Behind the moving upper base of an XY stage, one drag chain ends and another begins; this part carries both. Datum: middle of the base's underside, y to the rear.
- The base's rear face is at y = 70, 19 high, with M4 threads at x = −124, −112, 106 and 118, z = 7.5.
- First chain: its end, 37 wide, sits at z = 0, centred on x = −123.5, with M3 screws at y = 102, 10 on either side.
- Second chain: its end starts at x = −72.5, centred on y = 103.5, with M3 screws at x = −66, 10 on either side. The chain, 37 wide, lies at z = 0 as far as x = 110.
- The carriage below reaches z = 0 over x = ±61, out to y = 77.
- A readhead sweeps x = −69 to 99 behind the base, out to y = 82, above z = 0.
- Clear room below: 14.
- Chains and cables weigh 0.5 kg and see 31 m/s².
- 500 a year.

Both chains need support at the same height, so one flat sheet can serve them. I use 3 mm 304, laser cut and bent, with its top at z = 0. It is thick enough to tap M3 for the chain ends.

It cannot join the base along its whole length, because the carriage and the readhead are in the way. Two ears, each 24 wide, are bent up outside their reach, at x = −130 to −106 and 100 to 124. They stand 14 high against the rear face with two M4 screws each. The holes for these start only 2.25 mm above the bend, which would pull them out of round, so they are drilled after bending. Between them the front edge stays back at y = 85, 8 mm behind the carriage.

The second chain's lane is as wide as the chain and runs to x = 124, past its last resting point. A 14 mm neck joins it to the pad for the first chain. The load is light: with the tray's own 0.24 kg it is 0.74 × 31 = 23 N. The weight, 7.3 N some 33 mm behind the rear face, also pries at the screws, which sit 4.5 mm above the bend: 7.3 × 33 / 4.5 = 54 N. Shared by four screws, that is about 19 N each.

The part in build123d (millimetres):

```python
"""Chain tray. Two ears stand up against the rear of the upper base. It moves the long chain's end and bears the short chain."""

from dataclasses import dataclass
from math import cos, radians, sin
from build123d import *

CLEARANCE = {2.5: 2.9, 3: 3.4, 4: 4.5, 5: 5.5, 6: 6.6}
BALL = 4  # graded in steps of 1 um, which sets the preload of each row
BALL_PLAY = 0.5  # in the return passages
FOOT_GAP = 1  # between a foot and each wall of its channel
TURN_R = 4  # of the ball path in a return cap
PASSAGE = BALL + BALL_PLAY
CAP_L = 8
TOE_T = 2.5
KEEPER_T = 2.5
KEEPER_SCREW_INSET = 8
NOTCH_PITCH = 30
NOTCH_XS = (-NOTCH_PITCH, 0, NOTCH_PITCH)
TRACK_PLAY = 0.4
STOP_PLAY = 0.2
TOOTH_PITCH = 12
LAMINATION_T = 0.5
LINER_COLLAR = 2
SENSOR_D = 2
POT_END = 1
END_TOOTH_W, END_TOOTH_GAP, CORE_X = 2.6, 1, -7.5
POCKET_SIDE = 6
BAY_L = 14
BOARD_L = 14
MOTOR_LEAD_X = 14
PANEL_NOTCH_X = -NOTCH_PITCH / 2
HEAD_X = NOTCH_PITCH / 2
TAB_HOLE = 14.2
STOP_T = 5
STOP_FOOT_L = 15
BUMPER_L = 8


@dataclass(frozen=True)
class Slide:
    """The sizes in which the two axes differ. A carriage's heights count from the top of the ribs."""

    length: float
    width: float
    height: float
    rib: float
    bed: float
    channel_depth: float
    ball_drop: float
    stop_l: float  # what a stop takes of the bed
    bumper_reach: float  # from the base's end to the bumpers' faces
    carriage_l: float
    top: float
    flange_w: float
    flange_t: float
    flange_r: float
    neck_r: float
    shoulder_h: float
    slope: float
    recess_w: float
    recess_depth: float
    end_holes: tuple  # thread, distance from the foot's middle, height
    port: int  # which of them takes the grease
    pocket_l: float
    teeth: int
    stack: float
    bar_xs: tuple
    bar_holes: float
    motor_grip: float  # steel under the motor screws' heads
    magnets: int
    track_grip: float
    switch_x: float
    scale_x: float
    at: float  # where the carriage stands

    inner = property(lambda s: s.bed / 2 + s.rib)
    outer = property(lambda s: s.width / 2 - s.rib)
    channel = property(lambda s: s.outer - s.inner)
    foot_y = property(lambda s: (s.outer + s.inner) / 2)
    flank = property(lambda s: s.outer - FOOT_GAP)
    keeper_z = property(lambda s: -s.ball_drop - PASSAGE / 2)
    sole = property(lambda s: s.keeper_z - KEEPER_T)
    race_l = property(lambda s: s.carriage_l - 2 * (TOE_T + CAP_L))
    turn_y = property(lambda s: s.channel / 2 - FOOT_GAP / 2 - TURN_R)
    keeper_w = property(lambda s: 2 * (s.turn_y - TURN_R) + PASSAGE)
    keeper_xs = property(lambda s: [k * (s.race_l / 2 - KEEPER_SCREW_INSET) for k in (-1, 0, 1)])
    neck_z = property(lambda s: s.top - s.flange_t - s.neck_r)
    neck_y = property(lambda s: s.flank + (s.neck_r - (s.neck_z - s.shoulder_h) * cos(radians(s.slope))) / sin(radians(s.slope)))
    core_l = property(lambda s: s.teeth * TOOTH_PITCH + 2 * (END_TOOTH_GAP + END_TOOTH_W))
    tooth_xs = property(lambda s: [(k - (s.teeth - 1) / 2) * TOOTH_PITCH for k in range(s.teeth)])
    sheets = property(lambda s: round(s.stack / LAMINATION_T))
    pocket_w = property(lambda s: s.stack + 2 * POCKET_SIDE)
    board_x = property(lambda s: (s.pocket_l - BOARD_L - 1) / 2)
    rebate_run = property(lambda s: MOTOR_LEAD_X - CORE_X - s.tooth_xs[0])  # the cores lie in a rebate of the resin, from the first coil to the neck
    sensor_y = property(lambda s: -s.stack / 2 - LINER_COLLAR - SENSOR_D / 2)
    sensor_lead_x = property(lambda s: (CORE_X + s.core_l / 2 + POT_END + s.pocket_l / 2 - BAY_L) / 2)
    grease_ways = property(lambda s: [(k * (s.race_l + CAP_L) / 2, j * (s.foot_y + s.end_holes[s.port][1])) for k in (-1, 1) for j in (-1, 1)])
    motor_holes = property(lambda s: [(x, k * s.bar_holes / 2) for x in s.bar_xs for k in (-1, 1)])
    notch_holes = property(lambda s: [(x, k * (s.width / 2 - TAB_HOLE)) for k in (-1, 1) for x in NOTCH_XS])
    panel_hole = property(lambda s: (PANEL_NOTCH_X, s.width / 2 - TAB_HOLE))
    track_l = property(lambda s: s.length - 2 * s.stop_l - 1)
    track_w = property(lambda s: s.bed - 2 * TRACK_PLAY)
    stop_w = property(lambda s: s.bed - 2 * STOP_PLAY)
    stroke = property(lambda s: s.length - 2 * s.bumper_reach - s.carriage_l + 2 * s.recess_depth)


UPPER = Slide(
    length=260, width=140, height=19, rib=9, bed=39, channel_depth=10, ball_drop=4.5,
    stop_l=STOP_FOOT_L, bumper_reach=STOP_T + BUMPER_L,
    carriage_l=114, top=30, flange_w=102, flange_t=9, flange_r=2, neck_r=3, shoulder_h=5.5, slope=24,
    recess_w=52, recess_depth=4, end_holes=tuple((2.5, y, 2.5) for y in (-10.5, -3.5, 3.5, 10.5)),
    port=1, pocket_l=98, teeth=6, stack=36, motor_grip=3.6, magnets=25, track_grip=6, scale_x=HEAD_X,
    bar_xs=(-24, 24), bar_holes=28, switch_x=-40.5, at=18,
)
LINK_W = 37
END_L = 27.5
END_ROWS = (7, 21)
END_SCREWS = 20
LONG_X = -123.5
LONG_END = 123
SHORT_Y = 103.5
SHORT_START = -45
TRAY_T, TRAY_R = 3, 3
TRAY_EAR, TRAY_EAR_H, TRAY_FRONT, TRAY_NECK = 6, 14, 89, 99
TRAY_SCREW_XS = (-124, -112, 106, 118)
TRAY_SCREW_Z = 7.5
TRAY_TAPS = [(LONG_X + k * END_SCREWS / 2, LONG_END - END_ROWS[1]) for k in (-1, 1)] + [(SHORT_START - END_ROWS[1], SHORT_Y + k * END_SCREWS / 2) for k in (-1, 1)]


def folded(t, run, rise):
    """Section of a sheet bent square at a radius of one thickness, its outer corner at the origin."""
    with BuildSketch(mode=Mode.PRIVATE) as section:
        Polygon((0, 0), (run, 0), (run, t), (t, t), (t, rise), (0, rise), align=None)
        fillet(section.vertices().sort_by_distance((t, t))[0], t)
        fillet(section.vertices().sort_by_distance((0, 0))[0], 2 * t)
    return section.sketch


TRAY_EARS = [(TRAY_SCREW_XS[k] - TRAY_EAR, TRAY_SCREW_XS[k + 1] + TRAY_EAR) for k in (0, 2)]


def tray_outline(tip):
    """Corners of the tray in the upper base's frame, counter-clockwise, with both ears ending at y = tip."""
    left, right, rear = LONG_X - LINK_W / 2, LONG_X + LINK_W / 2, SHORT_Y + LINK_W / 2
    start, lane, ears = SHORT_START - END_L, SHORT_Y - LINK_W / 2, TRAY_EARS
    return [
        (left, TRAY_FRONT), (ears[0][0], TRAY_FRONT), (ears[0][0], tip), (ears[0][1], tip), (ears[0][1], lane),
        (ears[1][0], lane), (ears[1][0], tip), (ears[1][1], tip), (ears[1][1], rear),
        (start, rear), (start, TRAY_NECK), (right, TRAY_NECK), (right, LONG_END - TRAY_R), (left, LONG_END - TRAY_R),
    ]


side = UPPER.width / 2
flat = side + 3 * TRAY_T
with BuildPart() as tray:
    with BuildSketch() as plan:
        Polygon(*tray_outline(flat), align=None)
        fillet([v for v in plan.vertices() if v.Y > flat + 1], TRAY_R)
        with Locations(TRAY_TAPS):
            Circle(3 / 2, mode=Mode.SUBTRACT)
    extrude(amount=-TRAY_T)
    for left, right in TRAY_EARS:
        with BuildSketch(Plane.YZ.offset(left)):
            with Locations((side, -TRAY_T)):
                add(folded(TRAY_T, flat - side, TRAY_EAR_H + TRAY_T))
        extrude(amount=right - left)
    fillet(tray.edges().filter_by(Axis.Y).group_by(Axis.Z)[-1], TRAY_R)
    with Locations([Pos(x, side, TRAY_SCREW_Z) * Rot(90, 0, 0) for x in TRAY_SCREW_XS]):
        Hole(CLEARANCE[4] / 2, TRAY_T)

result = tray.part
```
